Each axis of a measuring machine is pulled by a toothed belt. This part holds the belt's drive shaft and its motor. Positions are from the shaft's axis and, backwards, from the belt's middle plane.

- Bearings: two flanged F6001 (28 mm outside, 8 wide, flange 30.5 x 1.5), outer faces 30 and 60 mm back.
- Motor: parallel axis 56.8 mm to one side, flange face 40 mm back, pilot 30 mm, two M4 diagonally opposite on a 46 mm circle, the one nearer the shaft also nearer the wall. It must shift 0.5 mm each way to tension its own belt.
- Mounting wall: 30 mm from the axis, square to the motor's side, with two M5 threads 45 mm back and 20 mm either side of the axis.
- One block in three carries a brake on its rear face, with two M3 screws on a 38 mm circle.
- Belt load: 200 N at rest, up to 350 N at the drive's peak. It pulls towards the wall, but on the block with the brake along the wall, away from the motor.
- 600 a year.

The belt hangs 30 mm in front of the block, so bearing spacing matters. Seats at the two faces put the bearing centres 22 mm apart. The front bearing then carries up to 350 × 56/22 = 890 N, light work for an F6001.

I mill the block from 6061 plate. Both seats lie in one through bore of 28.02 mm, so they line up. That is a slip fit, held with retaining compound. Recesses 1.5 mm deep take the flanges.

Around the bearings the block is 52 x 52 x 30 mm. Towards the motor it thins to a 10 mm arm, whose rear face is the motor's seat. The pilot hole is a slot 1 mm longer than wide, and the screw holes are 5.5 mm, which gives the tension travel.

Two M5 screws pass right through the 52 mm depth, with 3 mm of metal left beside the bore. All blocks get the brake's threads, so there is one part to stock.

The block has six screw holes. Without them it could be fixed to neither wall, motor nor brake:

- Motor: two of 5.5 mm through the arm, at the places of its M4 threads.
- Wall: two of 5.5 mm through the 52 mm depth, 45 mm back and 20 mm either side of the axis.
- Brake: two M3 threads in the rear face, 7 mm deep in holes drilled 9 mm deep, 19 mm either side of the axis on a line parallel to the wall.

The model, in build123d:

```python
"""Drive block. Z runs forward along the shaft from the belt's middle plane, so places behind it are negative. The motor lies towards -X, the wall towards -Y."""

import math
from build123d import *

MOTOR_OFFSET = 56.8
BLOCK_X = (-84, 26)
BLOCK_Y = (-30, 22)
BLOCK_Z = (-60, -30)
BLOCK_BOSS = 26
BLOCK_ARM_T = 10
BEARING_D = 28
BEARING_FLANGE = (30.5, 1.5)
BEARING_SEAT = BEARING_D + 0.02  # G7: a slip fit, with retaining compound
MOTOR_PILOT = 30
MOTOR_SLIDE = 1  # sets the reduction belt's tension
MOTOR_PCD = 46
BRAKE_PCD = 38
BLOCK_SCREW_X = 20
CLEARANCE = {4: 4.5, 5: 5.5}
CUT = Mode.SUBTRACT


def middle(span):
    return (span[0] + span[1]) / 2


def oblong(x, y, r=0):
    return [(x[0], y[0], r), (x[1], y[0], r), (x[1], y[1], r), (x[0], y[1], r)]


def sketch_of(outline):
    """The face inside an outline."""
    with BuildSketch() as sketch:
        corners = [p[:2] for p in outline]
        Polygon(*(corners if turning(outline) > 0 else corners[::-1]), align=None)
        for x, y, r in (p for p in outline if len(p) > 2 and p[2] > 0):
            fillet(sketch.vertices().sort_by_distance((x, y, 0))[0], r)
    return sketch.sketch


def turning(outline):
    return math.copysign(1, sum(a[0] * b[1] - b[0] * a[1] for a, b in zip(outline, outline[1:] + outline[:1])))


def prism(axis, outline, span, mode=Mode.ADD):
    """An outline extruded along an axis. It is drawn in y z for X, in x z for Y, in x y for Z."""
    plane = {"X": Plane.YZ.offset(min(span)), "Y": Plane.XZ.offset(-max(span)), "Z": Plane.XY.offset(min(span))}[axis]
    return extrude(plane * sketch_of(outline), abs(span[1] - span[0]), dir=plane.z_dir, mode=mode)


def block(x, y, z, mode=Mode.ADD):
    with Locations((middle(x), middle(y), middle(z))):
        Box(abs(x[1] - x[0]), abs(y[1] - y[0]), abs(z[1] - z[0]), mode=mode)


def turned(profile, mode=Mode.ADD):
    """A profile of (diameter, z) corners, revolved about Z."""
    revolve(Plane.XZ * sketch_of([(p[0] / 2, *p[1:]) for p in profile]), Axis.Z, mode=mode)


def drill(holes):
    """Each hole has a mouth, a direction, a diameter and a depth."""
    add([Solid.make_cylinder(d / 2, depth, Plane(at, z_dir=way)) for at, way, d, depth in holes], mode=CUT)


left, (low, high) = BLOCK_X[0], BLOCK_Z
bolt = MOTOR_PCD / 2 / math.sqrt(2)
holes = []  # those that go through are cut 0.3 too deep, to come out clean
for side in (-1, 1):
    holes += [
        ((side * bolt - MOTOR_OFFSET, -side * bolt, high), (0, 0, -1), CLEARANCE[4] + MOTOR_SLIDE, BLOCK_ARM_T + 0.3),  # motor
        ((side * BLOCK_SCREW_X, BLOCK_Y[1], middle(BLOCK_Z)), (0, -1, 0), CLEARANCE[5], BLOCK_Y[1] - BLOCK_Y[0] + 0.3),  # wall
        ((side * BRAKE_PCD / 2, 0, low), (0, 0, 1), 3, 7),  # brake: M3 thread
        ((side * BRAKE_PCD / 2, 0, low), (0, 0, 1), 2.5, 9),  # and the hole drilled for it
    ]
with BuildPart() as housing:
    prism("Z", oblong(BLOCK_X, BLOCK_Y, 3), BLOCK_Z)
    block((left, -BLOCK_BOSS), BLOCK_Y, (low, high - BLOCK_ARM_T), CUT)
    recess, deep = BEARING_FLANGE[0] + 0.4, BEARING_FLANGE[1]
    mouth = [(0, 0), (recess, 0), (recess, deep), (BEARING_SEAT + 0.8, deep), (BEARING_SEAT, deep + 0.4)]
    turned([(d, low + z) for d, z in mouth] + [(d, high - z) for d, z in mouth[::-1]], CUT)
    with BuildSketch(Plane.XY.offset(high)), Locations((-MOTOR_OFFSET, 0)):
        SlotCenterToCenter(MOTOR_SLIDE, MOTOR_PILOT)
    extrude(amount=-BLOCK_ARM_T, mode=CUT)
    drill(holes)

result = housing.part
```
